In a model helicopter's tail gearbox a 6 mm output shaft carries a bevel gear and turns at 8,700 rpm. This part keeps the gear at its distance from one of the shaft's bearings. Take the point where the input and output axes cross as datum: the gear's front face lies 5 mm to one side, and the bearing's inner ring, 8.2 mm in outside diameter, begins 9.5 mm to the other. The input gear's nose comes within 5 mm of the output axis. Tail thrust along the shaft is about 11 N. The gearbox is greased and closed. Production is 500 a year.

The gap to fill is 5 + 9.5 = 14.5 mm, and the part turns with the shaft, so a plain sleeve is enough. Its outside has two limits. It may touch only the bearing's inner ring, 8.2 mm across, and it must pass the nose of the input gear, 5 mm from the axis. Standard 7.938 mm (5/16 in) bar meets both without turning the outside, and leaves 1.0 mm to the gear.

The bore is 6.1 mm, so the sleeve slides over the shaft and takes its position from its end faces. On that section 11 N gives about 0.5 MPa; strength decides nothing, and 6061 aluminium keeps the turning weight low. It is drilled, chamfered 0.2 mm on the outer edges and parted off. The length matters most, since it locates the gear in mesh.

The part in build123d (millimetres):

```python
"""Bearing spacer. The shaft's axis is Z; z = 0 is the end at the gear's front face, the input and output axes cross at z = 5, and the bearing is at the far end."""

import math
from build123d import *

PITCH = {2: 0.4, 3: 0.5, 4: 0.7, 5: 0.8, 6: 0.75, 8: 1.0}
LAY_Y = 7  # the input axis, on the same scale along the output shaft as TAIL_BEARINGS_Y
MITRE_NOSE = 5
MITRE_BACK = 16.5
TAIL_BEARINGS_Y = (LAY_Y - MITRE_BACK - 5, 16.5)


def outline(corners):
    """A face through corners (u, v) or (u, v, radius)."""
    points = [Vector(c[0], c[1]) for c in corners]
    ends, edges = [], []
    for k, (c, p) in enumerate(zip(corners, points)):
        a, b = (points[k - 1] - p).normalized(), (points[(k + 1) % len(points)] - p).normalized()
        radius, half = c[2] if len(c) > 2 else 0, math.acos(a.dot(b)) / 2
        ends.append((p + a * (radius / math.tan(half)), p + (a + b).normalized() * (radius / math.sin(half) - radius), p + b * (radius / math.tan(half))) if radius else (p, None, p))
    for (start, middle, end), following in zip(ends, ends[1:] + ends[:1]):
        if middle is not None:
            edges.append(Edge.make_three_point_arc(start, middle, end))
        if (following[0] - end).length > 1e-6:
            edges.append(Edge.make_line(end, following[0]))
    face = Face(Wire(edges))
    return face if face.normal_at().Z > 0 else -face


def section(*points):
    """The half section in XZ through (diameter, z), for a revolve about Z."""
    return Plane.XZ * outline([(d / 2, z) for d, z in points])


def along(face, way, at=(0, 0, 0)):
    """A half section and its axis, laid from Z to another way."""
    return Plane(at, z_dir=way) * face, Axis(at, way)


def drilled_out(bores):
    """What the drills, reamers and taps of a list take away."""
    solids = []
    for b in bores:
        drill, deep = (b.d - PITCH[b.d], b.depth + 2 * PITCH[b.d]) if b.kind == "tap" else (b.d, b.depth)
        steps = [(b.d, -0.3), (b.d, b.depth), *([(drill, b.depth), (drill, deep)] if b.kind == "tap" else [])]
        face, axis = along(section((0, -0.3), *steps, (0, deep + 0.3 * drill)), b.along, b.at)
        solids.append(Solid.revolve(face, 360, axis))
    return solids


def turned(face, bores=()):
    with BuildPart() as piece:
        revolve(face, Axis.Z)
        if bores:
            add(drilled_out(bores), mode=Mode.SUBTRACT)
    return piece.part


outside = 7.938
inside = 6.1
length = TAIL_BEARINGS_Y[1] - LAY_Y + MITRE_NOSE
edge = 0.2

result = turned(section((inside, 0), (outside - 2 * edge, 0), (outside, edge), (outside, length - edge), (outside - 2 * edge, length), (inside, length)))
```
